- Job: bottom plate of the upper of two box-shaped decks that carry a heavy drone's rotor arms.
- Datum: deck centre. Four arms, 55 mm wide, leave at 45°, 135°, 225° and 315°, and plug on at 790 mm radius.
- Each arm's rotor lifts up to 750 N at 1,410 mm radius.
- Aluminium walls 51 mm high and a roof plate close the box above.
- Eight 50 mm square aluminium posts stand underneath, centred at (±298, ±115) and (±115, ±298). Cables and drain water pass down inside them.
- An aluminium brace 50 mm wide meets the underside of each arm point, from 680 to 759 mm radius.
- A long hex key must reach bolts below at (−65, −317) and (−317, −65).
- Outdoors, in rain. 60 a year.

Walls, posts and braces are aluminium and stay on for good, so I weld them all. I choose 5083, which keeps about 125 MPa of yield beside a weld. At the brace's outer edge an arm bends the box with 750 × (1,410 − 759) = 488 N m. Floor and roof, 53 mm apart, share that as 9.2 kN each. In a 55 × 2 mm section it makes 84 MPa, so 2 mm sheet is enough even without help from the walls.

The plate is one laser-cut star. A ring 80 mm wide, from 250 to 330 mm off centre, gives each 50 mm post a seat. The points taper to arm width at 680 mm, where the brace's seat begins. Eight 40 mm holes open into the posts for cables and water, and stay inside their walls. Two 14 mm holes let the key through. Inner corners have 4 mm radii.

CAD program (CadQuery, mm):

```python
"""Upper deck floor."""

from math import cos, hypot, radians, sin, sqrt
import cadquery as cq

ARMS = 8
ARM_PITCH = 360 / ARMS
ARM = 55
DECK_SIDE, DECK_FLAT = 330, 430  # centre to a side, and that side's length
WAIST_R = 680  # here a point of the star is as narrow as its arm
MOUTH_R = 790  # here the arm plugs on
RING_SIDE, RING_CORNER = 250, 300  # the opening in the middle
DECK_SHEET, DECK_BEND = 2, 4
POST_ALONG, POST_OUT = 130, 292
POST_HOLE = 40
DRIVER_HOLE = 14  # through the upper deck, over the front cage bolts
SIDE_X = 178
BAY_Y = 270


def turned(point, angle):
    x, y = point
    c, s = cos(radians(angle)), sin(radians(angle))
    return x * c - y * s, x * s + y * c


def both_sides(points):
    return [(side * x, y) for x, y in points for side in (1, -1)]


POSTS = [turned(at, 90 * k) for k in range(4) for at in both_sides([(POST_ALONG, POST_OUT)])]
DECK_BOLTS = both_sides([(SIDE_X, -BAY_Y)])


def outer_wall_path():
    half = [turned((MOUTH_R, ARM / 2), ARM_PITCH), turned((WAIST_R, ARM / 2), ARM_PITCH), (DECK_FLAT / 2, DECK_SIDE)]
    return half + [(-x, y) for x, y in half[::-1]]


def inner_wall_path():
    half = [turned((RING_CORNER, 0), ARM_PITCH), (RING_CORNER * sqrt(2) - RING_SIDE, RING_SIDE)]
    return [(-x, y) for x, y in half] + half[::-1]


def over_front_bolts():
    return [turned(p, -ARM_PITCH) for p in DECK_BOLTS], DRIVER_HOLE


drilled = [([turned(p, -ARM_PITCH) for p in POSTS], POST_HOLE), over_front_bolts()]

plate = (
    cq.Workplane("XY")
    .polyline([turned(p, 90 * k) for k in range(4) for p in outer_wall_path()])
    .close()
    .polyline([turned(p, -90 * k) for k in range(4) for p in inner_wall_path()[1:3]])
    .close()
    .extrude(DECK_SHEET)
    .edges("|Z")
    .filter(lambda e: hypot(e.Center().x, e.Center().y) < MOUTH_R)
    .fillet(DECK_BEND)
)
for places, diameter in drilled:
    plate = plate.faces(">Z").workplane(origin=(0, 0, 0)).pushPoints(places).hole(diameter)

result = plate
```
